In a folding grappling hook this shaft links the grip to the head, and works the lock as the grip is turned. Heights run from the shoulder that seats in the grip. Below it, the grip has an M8 × 1.25 thread 16 mm deep; above it, a 10.1 mm socket 14 mm long, with a 3 mm cross pin at 5. The head's 10.1 mm guide runs from 110.4 to a flat floor at 139, followed by 10 mm of M8 thread. From the locked position the shaft must advance 6.25 mm, then stop on that floor. An M8 cap sits from 156.5 to 169.7, with a 3 mm cross pin at 165.2. A rope load of 800 N can bend the shaft with 65 N·m where it enters the guide. Hard claw points rest against it when folded. It works wet and gritty; 3,000 a year.

Bending decides the material: 65 N·m on a 10 mm shank gives 660 MPa, and drawn 304 yields near 400. The shaft is turned from toughened 420 stainless bar. Outside the grip, its shank is then induction hardened, which also resists the claws' points, while the ends stay soft enough to drill for the pins.

The crown shoulder lies at 132.75, which is 6.25 mm short of the guide's floor, so it ends the release by itself. Beyond it, a stud 38 mm long passes through the head and cap and stands 1 mm proud. The grip's stud is 14 mm long.

Each thread starts from a relief 6.4 mm across, just under the thread's core, with a 0.6 mm radius at the shoulder. The crown relief is the weak spot. The shank tilts in its play, and I estimate up to 650 MPa there, where yield begins near 600. That needs a pull test. A small centre hole in the tip takes a tailstock, since the shaft is 185 mm long.

The model, in CadQuery:

```python
"""Shaft."""

from math import radians, tan
import cadquery as cq

THREAD, PITCH = 8, 1.25  # ISO metric M8 in grip, collar and cap
DRILL_POINT = 140
CENTRE_POINT = 60
SHAFT_D = 10
STUD_L, STUD_EDGE, SHOULDER_EDGE, CENTRE_HOLE = 14, 1, 0.1, 2
RELIEF_D, RELIEF_L, RELIEF_FLAT, RELIEF_R = 6.4, 3.2, 1.6, 0.6
CROSS_D = 3
GRIP_L = 60
SOCKET_L = 14
GRIP_PIN_Z = 51
PIVOT_H = 12.5
STOP_H = 5  # flat floor of the guide: the shaft's shoulder meets it and ends the release
HEEL_H = 10
CAP_T = 6.5
CAP_PIN_H = CAP_T + 2.2
HUB_H = CAP_PIN_H + 1.5 * CROSS_D - CAP_T  # it ends 1.5 pin diameters past the pin's centre
RELEASE_TURNS = 5  # lift the cap clear of the swinging heels
BRACKET_Z = 180
PIVOT_Z = BRACKET_Z + PIVOT_H
CAP_Z = PIVOT_Z + HEEL_H
SHAFT_Z = GRIP_L - SOCKET_L
SHANK_L = BRACKET_Z + STOP_H - RELEASE_TURNS * PITCH - SHAFT_Z
SHAFT_TOP = CAP_Z + CAP_T + HUB_H + STUD_EDGE - SHAFT_Z
CROSS_Z = [GRIP_PIN_Z, CAP_Z + CAP_PIN_H]


def drill_point(d, angle=DRILL_POINT):
    """Height of the cone that a drill leaves."""
    return d / 2 / tan(radians(angle / 2))


def shaft_end(length):
    """Radii and distances from a shoulder, over the thread's relief to the tip of a stud."""
    return [(SHAFT_D / 2, -SHOULDER_EDGE), (SHAFT_D / 2 - SHOULDER_EDGE, 0), (RELIEF_D / 2, 0), (RELIEF_D / 2, RELIEF_FLAT),
            (THREAD / 2, RELIEF_L), (THREAD / 2, length - STUD_EDGE), (THREAD / 2 - STUD_EDGE, length), (0, length)]


foot = [(r, -z) for r, z in shaft_end(STUD_L)]
crown = [(r, SHANK_L + z) for r, z in shaft_end(SHAFT_TOP - SHANK_L)]
shaft = (
    cq.Workplane("XZ")
    .polyline(foot[::-1] + crown)
    .close()
    .revolve(360, (0, 0, 0), (0, 1, 0))
)
shaft = (
    shaft.edges("%CIRCLE")
    .filter(
        lambda e: abs(e.radius() - RELIEF_D / 2) < 1e-3
        and min(abs(e.Center().z - z) for z in (0, SHANK_L)) < 1e-3
    )
    .fillet(RELIEF_R)
)

centre_h = drill_point(CENTRE_HOLE, CENTRE_POINT)
centre = cq.Solid.makeCone(0, CENTRE_HOLE / 2, centre_h, cq.Vector(0, 0, SHAFT_TOP - centre_h), cq.Vector(0, 0, 1))
cross_holes = (
    cq.Workplane("YZ")
    .pushPoints([(0, z - SHAFT_Z) for z in CROSS_Z])
    .circle(CROSS_D / 2)
    .extrude(SHAFT_D, both=True)
)

result = shaft.cut(cq.Workplane(obj=centre)).cut(cross_holes)
```
